- Turns a rubber track round at the front of a small tracked mower.
- Rolling diameter 124 mm, on the track's flat inner face. Pockets for the sprocket's teeth, 26 mm wide and 28 long, break that face once in every 60 mm.
- Two rows of guide teeth on the track leave a channel 28 mm wide and 30 mm deep; the wheel runs in it.
- Turns on two sealed 6204 bearings (20 x 47 x 14), symmetrical about the track's middle. A collar on the fixed axle, 24 across, keeps them 4 mm apart.
- Fork cheeks stand 102 mm apart. On each side a sleeve on the axle, 25 across and 35 long, fills the room between the cheek and the bearing's inner ring.
- Radial load up to 3.6 kN, with the track tensioned and the motor at peak in reverse. About 160 rpm.
- Mud, grit, water, frost.
- 600 a year.

At 600 a year a simple mould pays, and glass-filled nylon neither rusts nor needs paint. The shape has to come out of two halves with no slides, so the parting line lies in the middle plane, and hub and rim have draft.

- The rim is 24 mm wide, 2 mm clear of the guide teeth on each side.
- The hub is 32 mm wide to hold both bearings. That is wider than the channel, but the hub's radius is 27 mm and the teeth reach in only to 32.
- The web is 3.6 mm thick. At the hub it carries 3,600 / (54 × 3.6) = 19 MPa.
- The rim is 4 mm thick at the web, close to the web's own thickness, so it cools evenly.
- A 4 mm rib between the seats locates both bearings. A 6204 needs a shoulder bored to 41.4 mm at most, so the rib's bore is 41 mm, and it stands 2.96 mm above the seat. With a 44 mm bore it would stand only 1.46 mm, and the outer ring's rounded corner takes at least 1 mm of that.

The seats are bored after moulding to 46.91 mm, a press fit that moulding alone wouldn't hold.

CAD program (CadQuery, mm):

```python
"""Idler."""

import cadquery as cq

IDLER_R = 62
IDLER_W = 24
IDLER_HUB = 32
B6204 = (20, 28.6, 47, 14)
WHEEL_SEAT = B6204[2] - 0.09  # a press fit in nylon; the shoulders and sleeves hold the bearings in whether it grips or not
RIB_BORE = 41  # the shoulder between the seats; a 6204 needs 41.4 at most

seat, hub, rim = WHEEL_SEAT / 2, IDLER_HUB / 2, IDLER_W / 2
half = [
    (RIB_BORE / 2, 2),
    (seat, 2),
    (seat, hub - 0.6),
    (seat + 0.6, hub),
    (26.9, hub),
    (27.2, 1.8),
    (IDLER_R - 4, 1.8),
    (IDLER_R - 3.7, rim),
    (IDLER_R - 0.15, rim),
]
outline = (
    cq.Sketch()
    .polygon([*half, (IDLER_R, 0), *[(r, -z) for r, z in reversed(half)], half[0]])
    .vertices(cq.selectors.BoxSelector((27, -2, -1), (IDLER_R - 3.9, 2, 1)))
    .fillet(1)
    .reset()
    .vertices(cq.selectors.BoxSelector((IDLER_R - 0.2, -rim - 1, -1), (IDLER_R - 0.1, rim + 1, 1)))
    .fillet(1.5)
    .reset()
)
idler = cq.Workplane("XZ").placeSketch(outline).revolve(360, (0, 0, 0), (0, 1, 0))

result = idler
```
